Design the floor of a drone's camera cradle, which floats on rubber dampers. Datum: its centre, x forward.

- Dampers at (±53, ±22) and (±22, ±53) button in by grooves 10 mm across and 2 mm long; flanges are 14.5 mm across.
- Two upright side plates, 3 mm thick, stand on it along y = ±50.5. Each is held by M3 screws at x = -40, 0 and 40, and has two tabs, 6 wide and 2 long with 1.1 mm radii at their roots, at x = ±8.3. Its foot is notched 1.8 mm high over the dampers at x = ±22, whose flanges are 1.5 mm thick.
- Beneath lie four M3 button-head screws at (±29.1, ±29.1). A 2 mm hexagon key must reach them from above with the cradle in place.
- Camera and side plates load it with 45 N at full throttle.
- Low mass matters; 400 a year.

Grooves of 2 mm fix the sheet, and phenolic laminate is light and easily routed. The two side plates stiffen it along its length, and each damper carries only 45/8 = 5.6 N, so the middle can go.

I start from a 101 x 109 mm rectangle, which holds both rows of side-plate screws, and add an eye of 9.2 mm radius round each damper. A 76 mm opening empties the centre. Four notches, 4 mm wide, run from it diagonally until they lie over the screws below, and let the key through.

The tab slots are 3.3 mm wide for 3 mm sheet, so they hold the side plates in line. They are longer than the tabs, because the router leaves round ends; the screws therefore set the position along x. Small windows and holes near the corners take out more weight.

The model, in CadQuery:

```python
"""Cradle base."""

import math
import cadquery as cq

MOTOR_XY = 80
BOSS_R = 72  # MOTOR_R - BOSS_R is the distance of the screws below from the centre
THIN_T, THICK_T = 2, 3
MOTOR_R = MOTOR_XY * math.sqrt(2)
M3_CLEAR = 3.2
CORNER_R = 1.1
SHEET_PLAY = 0.3  # more than sheet and router stray
DAMPER_XY = (53, 22)
DAMPER_NECK = 10
LOBE_R = 9.2
BAR_L = 98
CHEEK_Y = (BAR_L + THICK_T) / 2
CHEEK_SCREW_X = (-40, 0, 40)
TAB_X = 8.3
TAB_W = 6
QUARTERS = [(1, -1), (-1, -1), (-1, 1), (1, 1)]  # front right, rear right, rear left, front left

DAMPERS = [(a * x, b * y) for a, b in (DAMPER_XY, DAMPER_XY[::-1]) for x, y in QUARTERS]


def lobed(plate):
    """The plate with an eye for each damper."""
    return (
        plate.pushPoints(DAMPERS)
        .circle(LOBE_R)
        .extrude(THIN_T)
        .edges("|Z")
        .filter(
            lambda e: any(abs(math.dist(e.Center().toTuple()[:2], d) - LOBE_R) < 1e-4 for d in DAMPERS)
            and plate.val().distance(e) < 1e-4
        )
        .fillet(3)
        .faces(">Z")
        .workplane(origin=(0, 0, 0))
        .pushPoints(DAMPERS)
        .hole(DAMPER_NECK)
    )


plate = cq.Workplane("XY").rect(2 * 50.5, 2 * 54.5).extrude(THIN_T).edges("|Z").fillet(1)

base = (
    lobed(plate)
    .faces(">Z")
    .workplane(origin=(0, 0, 0))
    .circle(38)
    .cutBlind(-THIN_T)
    # ways for a key to the screws below
    .polarArray(MOTOR_R - BOSS_R - 3, 45, 360, 4)
    .slot2D(6 + 4, 4)
    .cutBlind(-THIN_T)
    .pushPoints([(x, y) for x in CHEEK_SCREW_X for y in (-CHEEK_Y, CHEEK_Y)])
    .hole(M3_CLEAR)
    .rarray(2 * TAB_X, 2 * CHEEK_Y, 2, 2)
    .slot2D(TAB_W + 2 * CORNER_R + THICK_T + SHEET_PLAY, THICK_T + SHEET_PLAY)
    .cutBlind(-THIN_T)
    .rarray(84, 76, 2, 2)
    .rect(10 - 2 * 2, 11 - 2 * 2)
    .offset2D(2)
    .cutBlind(-THIN_T)
    .rarray(86, 20, 2, 2)
    .slot2D(6, 3, 90)
    .cutBlind(-THIN_T)
    .rarray(78, 50, 2, 2)
    .hole(2 * 2.5)
    .rarray(60, 72, 2, 2)
    .hole(2 * 3)
)

result = base
```
